- In a forceps' drive cable, this is the outer half of a tension adjuster. It joins two cable ends and draws them together by up to 2.2 mm.
- First end: 0.25 mm rope with a crimped sleeve, 1.0 mm across and 1.5 mm long. It leaves through one end of the part.
- Second end: the same rope and sleeve, hanging on the tip of a hollow M1.6 × 0.35 screw with a 6 mm shank. The screw enters the other end, and a 1.0 mm lock nut bears there.
- Neither rope may be twisted while the screw is turned.
- Pull: up to 18 N.
- The adjuster travels 3.4 mm each way with the cable. A parallel run lies 5.15 mm away, centre to centre.
- A technician holds it with a small spanner.
- 30 are needed a year; they are sterilised in ethylene oxide.

The first sleeve must hang on a floor and still turn freely. A 0.6 mm hole in a 0.6 mm floor passes the rope and leaves a ring of 0.5 mm² under the sleeve. At 18 N that is 36 MPa, little for 6061-T6 aluminium.

Above the floor the bore is 1.25 mm, the thread's core size, so the 1.0 mm sleeve swivels with 0.125 mm all round. The cavity is 6.6 mm deep. With the screw 2.5 mm in, its two sleeves stand 1.1 mm apart, which gives 1.1 mm of adjustment each way. The M1.6 thread is 4.4 mm deep, more than the screw ever needs.

Hexagon bar, 3 mm across flats, gives the spanner its hold and leaves 0.7 mm beside the thread. The part is 7.2 mm long, turned, drilled and tapped from one end; a flat-ended drill finishes the bore, since a common drill's point would leave a cone under the sleeve. The rope's hole is drilled from the other end and chamfered there.

The model, in build123d:

```python
"""Adjuster barrel. A turnbuckle in a drive cable: the first rope's sleeve swivels on its floor. That rope leaves at z = 0.

Its 2.2 mm of travel set this run and the parallel one to 9 N, so that neither goes slack at the highest pull; they are set again after running in.
The two runs have no spring, whose give the drive's position sensor, on its motor, could not see."""

from build123d import *

LEAD_IN = 0.08
THREAD_D, THREAD_PITCH = 1.6, 0.35  # ISO metric M1.6, for the hollow screw
BARREL_L = 7.2
BARREL_FLOOR = 0.6
BARREL_THREAD_L = 4.4
HEX_AF = 3
BARREL_CORE_D, ROPE_HOLE = THREAD_D - THREAD_PITCH, 0.6


def round_edges(part, diameter, *heights):
    return [edge for edge in part.edges().filter_by(GeomType.CIRCLE)
            if abs(2 * edge.radius - diameter) < 1e-4 and any(abs(edge.arc_center.Z - z) < 1e-4 for z in heights)]


with BuildPart() as barrel:
    with BuildSketch():
        RegularPolygon(HEX_AF / 2, 6, major_radius=False)
    extrude(amount=BARREL_L)
    for diameter, depth in ((THREAD_D, BARREL_THREAD_L), (BARREL_CORE_D, BARREL_L - BARREL_FLOOR), (ROPE_HOLE, BARREL_L)):
        with BuildSketch(Plane.XY.offset(BARREL_L)):
            Circle(diameter / 2)
        extrude(amount=-depth, mode=Mode.SUBTRACT)
    chamfer(round_edges(barrel, ROPE_HOLE, 0), LEAD_IN)

result = barrel.part
```
